Gait cameras follow reflective balls on a prosthetic leg. This part holds one ball's stalk to the leg.

- Datum: the seat on the leg, with an M3 thread in its middle. The shallowest thread is 4 mm deep.
- Tightest surroundings: at the knee it turns inside a 9.6 mm hole in a 1.5 mm plate; at the ankle it stands in a 10 mm spot face.
- The stalk is 3 mm spring steel, glued in. The ball's centre stands 49 mm from the seat.
- Loads: the jolt of each step, and now and then a knock. The ball should not tremble.
- It must not shine in the cameras' light.
- Three on each leg, 30 a year.

Thirty small round parts are bar work on the lathe. I take 7075, anodised black. That alone does not keep it dark for the cameras: most of them light the leg in near infrared, where dyed black anodising can still shine like bare metal. So the rim, cone and sleeve also get a thin coat of matt paint pigmented with carbon black, which is dark there too. The stud, the foot's underside and the stalk's hole are masked. At 0.05 mm thick the paint makes the foot 9.1 mm across, which still clears the hole at the knee.

The foot is 9 mm across, which clears the 9.6 mm hole at the knee. Its own M3 stud is 4 mm long, to suit the shallowest thread, and is undercut for the first millimetre so that the foot seats flat.

Above a 1 mm rim a cone leads up to a 4.6 mm sleeve that ends 17 mm from the seat. The sleeve is there for stiffness. In bending, 4.6 mm of solid aluminium is nearly twice as stiff as the 3 mm steel stalk, and it stands where the moment is greatest. The stalk is glued 6 mm deep, two diameters, into a 3.1 mm hole, which leaves a wall of 0.75 mm.

CAD program (CadQuery, mm):

```python
"""Marker foot."""

import cadquery as cq

BOND = 0.1
STALK_D = 3
STALK_SUNK = 6
MARKER_FOOT = 9
MARKER_CONE = 4
MARKER_SLEEVE = 4.6
MARKER_SLEEVE_L = 17
MARKER_STUD = 3
MARKER_STUD_L = 4

MARKER_SECTION = [(0, -MARKER_STUD_L), (MARKER_STUD / 2 - 0.3, -MARKER_STUD_L), (MARKER_STUD / 2, 0.3 - MARKER_STUD_L), (MARKER_STUD / 2, -1), (MARKER_STUD / 2 - 0.35, -1), (MARKER_STUD / 2 - 0.35, 0), (MARKER_FOOT / 2, 0), (MARKER_FOOT / 2, 1),
                  (MARKER_SLEEVE / 2, MARKER_CONE), (MARKER_SLEEVE / 2, MARKER_SLEEVE_L), (0, MARKER_SLEEVE_L)]

foot = (
    cq.Workplane("XZ")
    .polyline(MARKER_SECTION)
    .close()
    .revolve(360, (0, 0), (0, 1))
    .faces(">Z")
    .workplane()
    .hole(STALK_D + BOND, STALK_SUNK)
)

result = foot
```
